- Upright of the pedestal of a six-axis arm; 300 a year. Heights are from the floor, on the base axis.
- Welded to a foot plate whose top is at 19.05 mm, and to a ring whose seat on the column is at 252 mm. The ring is Ø184 outside, and its 3 mm spigot is turned to suit.
- A drive box 150 mm wide is welded on behind and cut to fit.
- A gearhead carries a motor flange 86 mm square, centred at 157 mm, with its face 105 mm behind the axis. It comes down through the ring's Ø150 bore, moves 49 mm back, then drops its last 27 mm.
- Leads loop inside and need Ø170 clear; they also pass out below the motor flange.
- Tilting moment: 900 N m in work, 2,600 N m when an end stop is struck.
- Splash water runs down the leads and must get out.
- The foot plate is 212 mm wide.

The column has to be stiff, weldable and open at the back. Stock tube in S235, Ø190.5 × 6.35, is sawn to 232.95 mm. Its bore of 177.8 mm leaves room for the loop of leads.

The window is 110 mm wide and runs from 40 to 232 mm. Before its last drop the motor flange reaches up to 157 + 43 + 27 = 227 mm, so it passes with 5 mm to spare. Below it the leads have their way out. A closed band of 20 mm remains at the top, under the ring. Corners of R14 ease the stress.

Beside the window the section modulus is about 86,000 mm³. The struck stop therefore gives 2,600,000 / 86,000 = 30 MPa, far below yield.

A Ø6 hole in the side, 8 mm above the foot plate, lets the water out. Its lower edge is 5 mm up, so a shallow puddle stays behind.

The model, in FreeCAD:

```python
"""Column."""

import FreeCAD as App
import Part
from FreeCAD import Vector

FOOT_T = 19.05
COLUMN_D, COLUMN_WALL, COLUMN_TOP = 190.5, 6.35, 252
COLUMN_WINDOW = (110, 40, 232, 14)  # width, lowest and highest z, corner
COLUMN_DRAIN = (Vector(0, COLUMN_D / 2, FOOT_T + 8), 6, COLUMN_WALL)  # for what runs down the harness

width, low, high, corner = COLUMN_WINDOW
base = Vector(0, 0, FOOT_T)
column = Part.makeCylinder(COLUMN_D / 2, COLUMN_TOP - FOOT_T, base)
bore = Part.makeCylinder(COLUMN_D / 2 - COLUMN_WALL, COLUMN_TOP - FOOT_T, base)
column = column.cut(bore)

window = Part.makeBox(COLUMN_D, width, high - low, Vector(0, -width / 2, low))
corners = [e for e in window.Edges if abs(e.CenterOfMass.x - COLUMN_D / 2) < 1e-6]
window = window.makeFillet(corner, corners)
column = column.cut(window)

place, d, depth = COLUMN_DRAIN
lead = 0.6
drain = Part.makeCylinder(d / 2, depth + 2 * lead, place + Vector(0, lead, 0), Vector(0, -1, 0))
column = column.cut(drain)

result = column
Part.show(result)
```
